A gripper stands off a robot's tool flange on a light, welded pedestal, and this is the pedestal's end at the robot. The flange has an 80 H7 pilot, 8 mm deep, and six M10 threads on a 125 mm circle, at 30° and every 60° from there. A 10 mm pin at 0° on the same circle stands out by 8 mm. On the other face are welded a tube of 80 x 5 mm and six upright webs, 6 mm thick, at 0° and every 60°, which reach out to a radius of 80 mm. The joint passes 1,025 N m of torque. Each of the 300 pedestals a year has to sit true after welding.

Welding distorts a disc, so the foot is first turned from 6061 with stock on its face and spigot. Those are milled to size, and the holes drilled, once the pedestal is welded.

The finished disc is 172 mm across and 14 mm thick. That leaves a 6 mm rim outside the webs for their welds. Its spigot is 79.96 mm across and 6 mm long, and so stays 2 mm off the pilot's floor.

Six 11 mm holes take the M10 screws midway between the webs, where a key reaches them. Welded aluminium is soft, so each head needs a hard 28 mm washer: 28,000 N on 520 mm² is 54 MPa. The screws hold 6 × 28 × 0.15 × 0.0625 = 1.6 kN m by friction, above the 1.03 kN m to be passed.

The pin's hole is 10.1 mm, so that pin and spigot enter together. Through all 14 mm it would come out under the web at 0°, and cut into the weld along 10 of its 40 mm. So the hole is a blind one, 10 mm deep with a flat floor: that takes the pin's 8 mm and leaves 4 mm of metal under the web.

The model, in build123d:

```python
"""Pedestal foot."""

import math
from collections import namedtuple
from build123d import *

PITCH = {3: 0.5, 4: 0.7, 5: 0.8, 6: 1.0, 8: 1.25, 10: 1.5, 12: 1.75, 16: 2.0, 20: 2.5}
CLEAR = {3: 3.4, 4: 4.5, 5: 5.5, 6: 6.6, 8: 9, 10: 11, 12: 13.5, 16: 17.5, 20: 22}
SPIGOT_PLAY = {180: 0.04, 400: 0.06}
FLANGE_D, FLANGE_THICK = 172, 25
FLANGE_CIRCLE = 125
FLANGE_PILOT = 80
FLANGE_PIN = 10
PEDESTAL_FOOT = 14
FOOT_SPIGOT = 6
Holes = namedtuple("Holes", "name face points d depth kind run", defaults=("through", 0))  # run: how deep a tapped hole's core runs on as a passage


def facing(way, x=0, y=0, z=0, spin=0):
    """The plane at (x, y, z) that looks along "+X" ... "-Z", turned by spin about its normal."""
    normal = Vector(*(int(way[0] + "1") * (axis == way[1]) for axis in "XYZ"))
    along = Vector(0, 1, 0) if way[1] == "X" else Vector(1, 0, 0)
    return Plane((x, y, z), along.rotate(Axis((0, 0, 0), normal), spin), normal)


def moved(plane, x=0, y=0, z=0, spin=0):
    return Plane(plane.location * Pos(x, y, z) * Rot(0, 0, spin))


def polar(radius, angle):
    return radius * math.cos(math.radians(angle)), radius * math.sin(math.radians(angle))


def ring(count, circle, start=0):
    return [polar(circle / 2, start + 360 * k / count) for k in range(count)]


def rounded(points):
    """A polygon; a third number on a corner is its radius."""
    edges, turns = [], []
    for before, here, after in zip(points[-1:] + points, points, points[1:] + points[:1]):
        corner = Vector(*here[:2])
        come, go = (corner - Vector(*before[:2])).normalized(), (Vector(*after[:2]) - corner).normalized()
        back = here[2] * math.tan(math.radians(come.get_angle(go)) / 2) if len(here) > 2 else 0
        turns.append((corner - come * back, come, corner + go * back))
    for (start, come, end), (onward, _, _) in zip(turns, turns[1:] + turns[:1]):
        if (end - start).length > 1e-6:
            edges.append(Edge.make_tangent_arc(start, come, end))
        if (onward - end).length > 1e-6:
            edges.append(Edge.make_line(end, onward))
    return upward(Face(Wire(edges)))


def upward(face):
    return face if face.normal_at().Z > 0 else -face


def turned(profile, at=Plane.XY):
    """The points (radius, height), revolved about the plane's normal."""
    return Solid.revolve(at.location * (Plane.XZ * rounded(profile)), 360, Axis(at.origin, at.z_dir))


def spigot(d):
    """What slides into a bore of d."""
    return d - min(play for most, play in SPIGOT_PLAY.items() if d <= most)


def spots(holes):
    return [moved(holes.face, x, y) for x, y in holes.points]


def drill_depth(holes):
    return holes.run or holes.depth + {"tap": 3 * PITCH.get(holes.d, 0), "ream": 2}.get(holes.kind, 0)


def reaming_stock(d):
    return 0.2 if d <= 13 else 0.5


def cut_holes(groups):
    """Kinds: through, counterbore; tap, ream and ream in jig, which are blind; tap through and ream through."""
    for holes in groups:
        radius, over = holes.d / 2, 0 if holes.kind == "counterbore" else 0.5
        profile = [(0, over), (radius, over), (radius, -holes.depth), (0, -holes.depth)]
        if holes.kind in ("tap", "ream"):
            core = radius - (PITCH[holes.d] if holes.kind == "tap" else reaming_stock(holes.d)) / 2
            profile[3:] = [(core, -holes.depth), (core, -drill_depth(holes)), (0, -drill_depth(holes) - core * (0.6 if holes.run else 0.36))]
        add([turned(profile, at) for at in spots(holes)], mode=Mode.SUBTRACT)


FLANGE_TAPS = Holes("tool screws", Plane.XY, ring(6, FLANGE_CIRCLE, 30), 10, FLANGE_THICK, "tap through")
FLANGE_PIN_HOLE = Holes("tool pin", Plane.XY, [(FLANGE_CIRCLE / 2, 0)], FLANGE_PIN, 12, "ream")


def drilled(name, thick, points, size):
    return Holes(name, Plane.XY.offset(thick), points, CLEAR[size], thick)


FOOT_HOLES = drilled("flange screws", PEDESTAL_FOOT, FLANGE_TAPS.points, 10)
# The pin stands out by 8; its hole is blind and flat-floored, because a web is welded on behind it.
FOOT_PIN_HOLE = Holes("flange pin", facing("-Z"), FLANGE_PIN_HOLE.points, FLANGE_PIN + 0.1, 10, "counterbore")

rim, pilot = FLANGE_D / 2, spigot(FLANGE_PILOT) / 2
with BuildPart() as foot:
    add(turned([(0, -FOOT_SPIGOT), (pilot - 1, -FOOT_SPIGOT), (pilot, 1 - FOOT_SPIGOT), (pilot, 0), (rim, 0), (rim, PEDESTAL_FOOT - 1), (rim - 1, PEDESTAL_FOOT), (0, PEDESTAL_FOOT)]))
    cut_holes([FOOT_HOLES, FOOT_PIN_HOLE])

result = foot.part
```
